The rear plug of a slide-in rectifier is shoved home with up to 300 N and dragged out with 100 N. This part passes those forces to the case, so that the plug's solder joints don't carry them.

Datum: x from the case's middle, y forward from its rear, z up from its underside (mm).
- Plug: flange 24.5 × 91.5 with its front face at y 10, centre x 1.7, z 58.9. A body of 17 × 65.5 continues forward. Two M4 screws hold the flange at z 16.9 and 100.9.
- Circuit board behind the plug: from y 16, x −33.5 to 15, z 9 to 95.
- Case inner faces: z 1.2 and 127.8. M3 screws enter both from outside at x/y 1/22 and 13/22.
- Keep clear: rear windows at x 1–15, z 110–121; and, of the air slots at x 18.5–39.5, the part beyond x 24.
- 20,000 a year; presses and brakes only.

An inward push should land on a plate, not on screws, so the flange lies against a seat at y 10 with an 18 × 66.5 opening for the plug's body. The seat folds off an upright web at x 22.5, and the web's two feet reach floor and roof.

The web's 16 mm wide necks, between seat and feet, decide the material. Each carries 150 N at 20.8 mm: 3 × 150 × 20.8 / (16 × 2²) = 146 MPa in shear. 5052 aluminium sheet yields near 110; S355 steel holds to about 205. Across the plug's opening the seat sees about 125 MPa in bending.

With 2 mm plate and clinch nuts 2 mm high, 2 mm remains to the circuit board, and 1.5 mm from the screws' ends. The seat's upper corner is cut back above z 108.4 to free the windows.

The blank is pierced in a compound die, folded with a 2 mm inside radius, and zinc plated.

The part in CadQuery (millimetres):

```python
"""Connector bracket."""

import cadquery as cq

WIDTH, HEIGHT = 88, 129
SHEET = 1.2
ROOF = HEIGHT - SHEET
CLINCH = {3: (4.2, 6.3, 1.5), 4: (5.4, 7.9, 2)}  # shank, body, height
WINDOW_X = 15
PLUG_X, PLUG_Z, PLUG_BACK = 1.7, 58.9, 16
PLUG_BODY = (17, 65.5)
PLUG_SEAT = 6
FORK_Z = 42
FORK_PLAY = 0.5
FORKS = [(PLUG_X, PLUG_Z + side * FORK_Z) for side in (-1, 1)]
BRACKET, BRACKET_X, BRACKET_LEFT, BRACKET_MARGIN = 2, 22.5, -13, 7.5
SEAT_Y, SEAT_Z = PLUG_BACK - PLUG_SEAT, (FORKS[0][1] - BRACKET_MARGIN, 114)
BRACKET_Y = (SEAT_Y + 2 * BRACKET, 30)
FOOT_SCREWS = [(x, sum(BRACKET_Y) / 2) for x in (1, 13)]


def block(low, high):
    """A box between two opposite corners."""
    size = [b - a for a, b in zip(low, high)]
    return cq.Workplane(origin=low).box(*size, centered=False)


toe = FOOT_SCREWS[0][0] - BRACKET_MARGIN
inside, outside = BRACKET_X - BRACKET / 2, BRACKET_X + BRACKET / 2

channel = (
    block((toe, BRACKET_Y[0], SHEET), (outside, BRACKET_Y[1], ROOF))
    .edges("|Y and >X")
    .fillet(2 * BRACKET)
    .cut(
        block((toe, BRACKET_Y[0], SHEET + BRACKET), (inside, BRACKET_Y[1], ROOF - BRACKET))
        .edges("|Y and >X")
        .fillet(BRACKET)
    )
)

# the seat of the connector's flange
seat = (
    block((BRACKET_LEFT, SEAT_Y, SEAT_Z[0]), (outside, BRACKET_Y[1], SEAT_Z[1]))
    .edges("|Z and >X and <Y")
    .fillet(2 * BRACKET)
    .cut(
        block((BRACKET_LEFT, SEAT_Y + BRACKET, SEAT_Z[0]), (inside, BRACKET_Y[1], SEAT_Z[1]))
        .edges("|Z and >X and <Y")
        .fillet(BRACKET)
    )
)

seat_plane = cq.Workplane("XZ", origin=(0, SEAT_Y, 0))
# clear of the cover's windows
clearance = (
    seat_plane
    .center(WINDOW_X - WIDTH / 2, FORKS[1][1] + BRACKET_MARGIN + HEIGHT / 2)
    .rect(WIDTH, HEIGHT)
    .extrude(-BRACKET)
    .edges("|Y")
    .fillet(3)
)
plug = (
    seat_plane
    .center(PLUG_X, PLUG_Z)
    .rect(*(size + 2 * FORK_PLAY for size in PLUG_BODY))
    .extrude(-BRACKET)
    .edges("|Y")
    .fillet(2)
)
forks = seat_plane.pushPoints(FORKS).circle(CLINCH[4][0] / 2).extrude(-BRACKET)
nuts = cq.Workplane("XY").pushPoints(FOOT_SCREWS).circle(CLINCH[3][0] / 2).extrude(HEIGHT)

result = channel.union(seat).cut(clearance).cut(plug).cut(forks).cut(nuts)
```
